This shaft carries and turns one steering fin of an underwater vehicle. Its inner part runs in oil, its outer part in sea water.

Heights are from the actuator's mounting face, outwards.
- Gear output at 43.5: a 10 mm locating bore and six M5 screws at radius 9.5.
- Encoder ring: 28 mm bore, at 55 to 57.
- Bearings: 30 × 42 × 7 from 67, and 25 × 42 × 9 from 103.
- Stop pin: fixed, 8 mm, pointing at the axis with its tip 18.6 mm from it, at 57.5 to 65.5. Travel ±30°.
- Seal bore: 25.1 mm, from 113 to 137. Seals are O-rings of 3 mm cord.
- Housing ends at 146, and the flange of its plastic bush at 149; the shaft must not slip inwards.
- Fin: 25 mm bore, ending at 251, with 16 mm cross holes from both flanks at 195 and 235 for round dogs on M6 screws.

Loads: 440 N sideways at 250, and 50 Nm. 24 shafts a year.

Sea water and sliding seals call for 316, turned from one bar so that the bearing seats and the seal land share an axis.

The diameters step down outwards, from a 44 mm collar to 30 and 25 mm seats, so both bearings slide on from the fin's end. The collar has a notch for the stop pin, which needs no other part. Its inner corners, of 1.5 mm radius, begin 18.1 mm from the axis, 0.5 mm inside the pin's tip, so the shaft turns the full ±30°. Corners of 4 mm, the pin's own radius, would catch the tip at 28 to 29°.

Two grooves of 20.3 mm root hold the O-rings and squeeze their cord by 20%. They are the weak section. At the inner one the fin's force gives 440 × 131 = 58 Nm, or 70 MPa in bending; 50 Nm adds 30 MPa in torsion. 316 yields at about 205 MPa. A circlip groove just outside the housing stops the shaft from moving inwards.

For the fin, round flats 10.5 mm off the axis are milled on both sides, with M6 threads right through. A 9.97 mm spigot centres the gear, over six M5 threads.

CAD program (CadQuery, mm):

```python
"""Fin shaft."""

import math
import cadquery as cq

FIN_STOP = 30
FIN_SHAFT_D = 25
FIN_SHAFT_TOP = 250
FIN_BOLT_Z = (195, 235)
FIN_BOLT_D = 6
DOG_D = 16
DOG_L = 10
DOG_FLAT = 10.5
FLEX_R = 9.5
STOP_R = 18.6
STOP_D = 8
STOP_CORNER = 1.5  # radius of the notch's inner corners, which clear the pin's tip
FLEX_TOP = 43.5
SERVO_TOP = 146
INNER_BEARING, INNER_BEARING_Z, OUTER_BEARING, OUTER_BEARING_Z = (30, 42, 7), 67, (25, 42, 9), 103
PITCH = {5: 0.8}


def polar(r, angle):
    return r * math.cos(math.radians(angle)), r * math.sin(math.radians(angle))


def chamfered(profile):
    """(diameter, z, chamfer) corners as (radius, z) points."""
    corners, points = [cq.Vector(p[0] / 2, p[1]) for p in profile], []
    for k, (corner, given) in enumerate(zip(corners, profile)):
        sides = (corners[k - 1], corners[(k + 1) % len(corners)])
        points += [corner + (side - corner).normalized() * given[2] for side in sides] if len(given) > 2 else [corner]
    return [(p.x, p.y) for p in points]


def turned(profile):
    return cq.Workplane("XZ").polyline(chamfered(profile)).close().revolve(360, (0, 0, 0), (0, 1, 0))


def groove(outside, root, z, width):
    return [(outside, z - width / 2), (root, z - width / 2), (root, z + width / 2), (outside, z + width / 2)]


def tapped(size, length, grip=0):
    """For a screw of that length, which first passes through grip; runs along +z from the origin."""
    deep = length - grip + 2 * PITCH[size]
    d, depth = size - PITCH[size], deep + 2 * PITCH[size]
    return turned([(0, -2), (size, -2), (size, deep), (d, deep), (d, depth), (0, depth + 0.3 * d)])


FIN_JOURNAL = FIN_SHAFT_D - 0.06
COLLAR_Z = 57
COLLAR_TOP = 65
BUSH_FLANGE = 3
SHAFT_SEALS, BEARING_TOP = (121, 131), OUTER_BEARING_Z + OUTER_BEARING[2]
CLIP_Z = SERVO_TOP + BUSH_FLANGE + 0.3
FIN_SHAFT = [
    (0, FLEX_TOP - 2.5), (9.97, FLEX_TOP - 2.5, 0.4), (9.97, FLEX_TOP), (27.96, FLEX_TOP, 0.5), (27.96, COLLAR_Z), (44, COLLAR_Z, 0.3), (44, COLLAR_TOP, 0.3),
    (33, COLLAR_TOP), (33, INNER_BEARING_Z), (INNER_BEARING[0] + 0.005, INNER_BEARING_Z), (INNER_BEARING[0] + 0.005, INNER_BEARING_Z + 8), (29.4, INNER_BEARING_Z + 9),
    (29.4, OUTER_BEARING_Z, 0.3), (OUTER_BEARING[0] + 0.005, OUTER_BEARING_Z), (OUTER_BEARING[0] + 0.005, BEARING_TOP + 0.5), (FIN_JOURNAL, BEARING_TOP + 1.5),
    *groove(FIN_JOURNAL, 20.3, SHAFT_SEALS[0], 4), *groove(FIN_JOURNAL, 20.3, SHAFT_SEALS[1], 4),
    *groove(FIN_JOURNAL, 23.9, CLIP_Z + 0.65, 1.3), (FIN_JOURNAL, FIN_SHAFT_TOP, 1.5), (0, FIN_SHAFT_TOP),  # DIN 471 groove
]


def stop_notch():
    """The gap in the shaft's collar in which the stop pin stands."""
    reach = lambda r: FIN_STOP + math.degrees(math.asin((STOP_D / 2 - STOP_CORNER) / r))  # the flanks lie flat on the pin at either stop
    fan = lambda r, way: [polar(r, 180 + way * reach(r) * k / 3) for k in range(-3, 4)]
    return (
        cq.Workplane("XY", origin=(0, 0, COLLAR_Z - 1))
        .polyline(fan(STOP_R + 10, 1) + fan(STOP_R - 1.8 + STOP_CORNER, -1))
        .close()
        .offset2D(STOP_CORNER)
        .extrude(INNER_BEARING_Z - COLLAR_Z)
    )


shaft = turned(FIN_SHAFT).cut(stop_notch())

# flats for the dogs, on both sides
bolt_points = [(0, z) for z in FIN_BOLT_Z]
for side in (1, -1):
    flats = (
        cq.Workplane("XZ", origin=(0, side * DOG_FLAT, 0))
        .pushPoints(bolt_points)
        .circle(DOG_D / 2 + 0.2)
        .extrude(-side * 2 * DOG_L)
    )
    shaft = shaft.cut(flats)

# the dogs' bolts are tapped right through
bolt_holes = cq.Workplane("XZ").pushPoints(bolt_points).circle(FIN_BOLT_D / 2).extrude(DOG_FLAT + 2, both=True)
shaft = shaft.cut(bolt_holes)

# flex screws, from below
flex_hole = tapped(5, 12, 3).val()
flex_holes = (
    cq.Workplane("XY", origin=(0, 0, FLEX_TOP))
    .polarArray(FLEX_R, 0, 360, 6)
    .eachpoint(lambda loc: flex_hole.moved(loc))
)
shaft = shaft.cut(flex_holes)

result = shaft
```
